This part closes an oil-filled thruster housing and holds the device that keeps its oil slightly above sea pressure.

- Datum: the housing's end face, z outward. Housing: 56 mm outside, 44 mm bore, with a ledge at z = −21.6. Three M3 threads lie on 24.8 mm radius.
- A 0.5 mm rolling diaphragm lies on the ledge. Its bead, 2.0 mm high and 1.4 wide on 41.8 mm diameter, must be squeezed by a fifth without twisting. It rolls in a 38 mm bore.
- In mid-stroke the 33 mm piston's outer face is at z = 0, its 6 mm rod ends at z = 47, and an 11 mm clip on the rod is at z = 39. Stop the piston 9 mm either way.
- Spring: 26 mm outside, then 25 mm long, up to 50 N.
- Keep the rod readable and shielded from knocks.
- Sea water must reach the piston. 80 a year.

Screwing the nose in would twist the diaphragm's bead, so three M3 screws draw it straight down. Its 43.8 mm spigot ends at z = −20, which leaves 1.6 mm for the 2.0 mm bead. A lip reaching 1.1 mm further keeps the bead in its gland.

The shape is round, so I turn it from 6061 bar and hard-anodise it; the spigot's 0.2 mm of play allows for the coating. The 38 mm bore ends in a shoulder at z = 9 that stops the piston. The spring sits at z = 25 on a 5 mm floor. The floor's outer face, at z = 30, stops the rod's clip, and six 3 mm ports through it admit the sea.

A collar up to z = 57 guards the rod, which ends at z = 56 with the oil full. A collar that covered it only in mid-stroke, up to z = 48, would then leave it 8 mm proud and bare to knocks. A 12 mm slot from z = 38 to the collar's end shows the rod, down to the empty mark.

CAD program (OpenSCAD, mm):

```openscad
// Thruster nose. Three screws draw it straight down on the diaphragm's bead, which its lip keeps in the gland.
//
// The housing's end face, the brief's z = 0, lies at z = 232 here; z runs outward in both.

$fn = 180;
eps = 0.01;

CLEAR_3 = 3.4;
HARD_COAT = 0.04;
SEAL_PLAY = 0.12 + 2 * HARD_COAT;  // play on diameter as turned, before anodising
BODY_R = 28;
HOUSING_TO = 232;
NOSE_TO = 262;
SPIGOT_L = 20;
NOSE_BORE_R = 22;
CYLINDER_R = 19;
SPRING_SEAT_Z = 257;
PISTON_Z = 220;
PISTON_L = 12;
PISTON_TRAVEL = 9;
DIAPHRAGM_T = 0.5;
BEAD_GAP = 1.6;
NOSE_LIP_R = 19.8;
LEDGE_Z = HOUSING_TO - SPIGOT_L - BEAD_GAP;

// radius and diameter of the water ports; the three screws
NOSE_VENTS = [8, 3];
NOSE_SCREW_R = 24.8;
NOSE_RECESS_D = 7.5;
NOSE_SCREW_Z = 246;

// the collar that guards the piston's rod, also with the oil full, and its sight slot
COLLAR_R = 13;
COLLAR_BORE_R = 10.5;
COLLAR_TO = 289;
SIGHT_W = 12;
SIGHT_Z = 270;

function xy(p) = [p.x, p.y];
function unit(v) = v / norm(v);

// The arc of radius r that rounds corner p between its neighbours a and b.
function arc(a, p, b, r, n = 24) =
    let (
        u = unit(a - p),
        v = unit(b - p),
        half = acos(u * v) / 2,
        centre = p + unit(u + v) * r / sin(half),
        from = p + u * r / tan(half) - centre,
        to = p + v * r / tan(half) - centre,
        start = atan2(from.y, from.x),
        sweep = atan2(cross(from, to), from * to)
    )
    [for (i = [0:n]) centre + r * [cos(start + sweep * i / n), sin(start + sweep * i / n)]];

// A closed outline through [x, y] or [x, y, corner radius].
module outline(points) {
    n = len(points);
    polygon([
        for (i = [0:n - 1])
            let (p = points[i])
            each len(p) > 2
                ? arc(xy(points[(i + n - 1) % n]), xy(p), xy(points[(i + 1) % n]), p[2])
                : [p]
    ]);
}

// Half of the turned piece, in [radius, z].
module nose_section() {
    r = NOSE_BORE_R - SEAL_PLAY / 2;
    step = LEDGE_Z + BEAD_GAP;
    lip = LEDGE_Z + DIAPHRAGM_T;
    stop = PISTON_Z + PISTON_L + PISTON_TRAVEL;
    outline([
        [3.1, NOSE_TO],
        [COLLAR_BORE_R, NOSE_TO],
        [COLLAR_BORE_R, COLLAR_TO],
        [COLLAR_R, COLLAR_TO, 1],
        [COLLAR_R, NOSE_TO - 1],
        [BODY_R, NOSE_TO - 6, 16],
        [BODY_R, HOUSING_TO + 0.5],
        [BODY_R - 0.5, HOUSING_TO],
        [r, HOUSING_TO],
        [r, step + 0.3],
        [r - 0.2, step],
        [NOSE_LIP_R, step],
        [NOSE_LIP_R, lip],
        [CYLINDER_R, lip, 0.5],
        [CYLINDER_R, stop],
        [14, stop],
        [14, SPRING_SEAT_Z],
        [3.1, SPRING_SEAT_Z]
    ]);
}

module vents() {
    for (a = [0:60:300])
        rotate([0, 0, a])
            translate([NOSE_VENTS[0], 0, SPRING_SEAT_Z - eps])
                cylinder(d = NOSE_VENTS[1], h = NOSE_TO - SPRING_SEAT_Z + 2 * eps);
}

module screw_holes() {
    for (a = [60:120:300])
        rotate([0, 0, a])
            translate([NOSE_SCREW_R, 0, 0]) {
                translate([0, 0, HOUSING_TO - 1])
                    cylinder(d = CLEAR_3, h = NOSE_TO - HOUSING_TO + 1);
                translate([0, 0, NOSE_SCREW_Z])
                    cylinder(d = NOSE_RECESS_D, h = NOSE_TO - NOSE_SCREW_Z);
            }
}

module sight_slot() {
    translate([-BODY_R, -SIGHT_W / 2, SIGHT_Z])
        cube([2 * BODY_R, SIGHT_W, COLLAR_TO - SIGHT_Z + eps]);
}

module nose() {
    difference() {
        rotate_extrude() nose_section();
        vents();
        screw_holes();
        sight_slot();
    }
}

nose();
```
